- Two of these go into each tracked mower, 400 a year.
- Job: the fixed stop against which a threaded rod pushes the track's idler forward to tension the track.
- Datum: centre of the top face of the track frame's steel tube, 50 mm wide, corner radius 6 mm, running fore and aft.
- The M16 rod runs fore and aft, 23 mm above that face and on its centre-line. It passes freely through the lug, with a nut (24 mm across flats) on either side.
- Load: 4,500 N along the rod, when the mower reverses at peak torque.
- Guide horns on the track pass 63 mm above the tube.
- Mud, water and stones.

The rod's 4,500 N acts 23 mm above the tube, so the lug is a short cantilever with 103 N m at its foot. A 10 mm plate set across the tube, 42 mm wide and 38 at its very foot, has a section modulus of 633 mm³ there, which gives 163 MPa. That settles on S355. It is laser cut, tumbled, welded on and coated with the frame.

The base touches the tube over 38 mm, the whole flat between its corners, so the load enters close to the side walls and not the middle of the top wall.

The hole is 17 mm, so the rod slides through while its nuts are set. The 19 mm eye radius gives each nut a full seat, since the nut's corners reach only 14 mm. The lug's top is 42 mm up, 21 under the horns.

The model, in build123d:

```python
"""Tension lug."""

import math
from build123d import *

CLEAR = {3: 3.4, 4: 4.5, 5: 5.5, 6: 6.6, 8: 9, 10: 11, 12: 13, 16: 17}  # clearance holes


def polar(r, degrees):
    return r * math.cos(math.radians(degrees)), r * math.sin(math.radians(degrees))


BEAM_TOP = 165
SPINE_TUBE = (50, 50, 4, 6)
SPINE_TOP = BEAM_TOP + SPINE_TUBE[1]
PLATE = 10  # levers, lugs and drive plates
TENSION_Z = 238


def band(circles, grow=0):
    """The taut line round circles (x, y, r) that follow each other anticlockwise; it starts where it meets the first."""
    rings = [(Vector(x, y), r + grow) for x, y, r in circles]
    normals = [math.degrees(math.atan2((b - a).Y, (b - a).X) - math.acos((ra - rb) / (b - a).length)) for (a, ra), (b, rb) in zip(rings, rings[1:] + rings[:1])]
    edges = []
    for k, (centre, r) in enumerate(rings):
        start, turn, (ahead, r_ahead) = normals[k - 1], (normals[k] - normals[k - 1]) % 360, rings[(k + 1) % len(rings)]
        edges.append(Edge.make_three_point_arc(*(centre + Vector(polar(r, start + f * turn)) for f in (0, 0.5, 1))))
        edges.append(Edge.make_line(centre + Vector(polar(r, normals[k])), ahead + Vector(polar(r_ahead, normals[k]))))
    return Wire(edges)


def hull(*circles):
    return Face(band(circles))


half = 21
height = TENSION_Z - SPINE_TOP
r = 19
hole = CLEAR[16]

with BuildPart() as lug:
    with BuildSketch(Plane.XZ):
        add(hull((2 - half, 2, 2), (half - 2, 2, 2), (0, height, r)))
        with Locations((0, height)):
            Circle(hole / 2, mode=Mode.SUBTRACT)
    extrude(amount=PLATE / 2, both=True)

result = lug.part
```
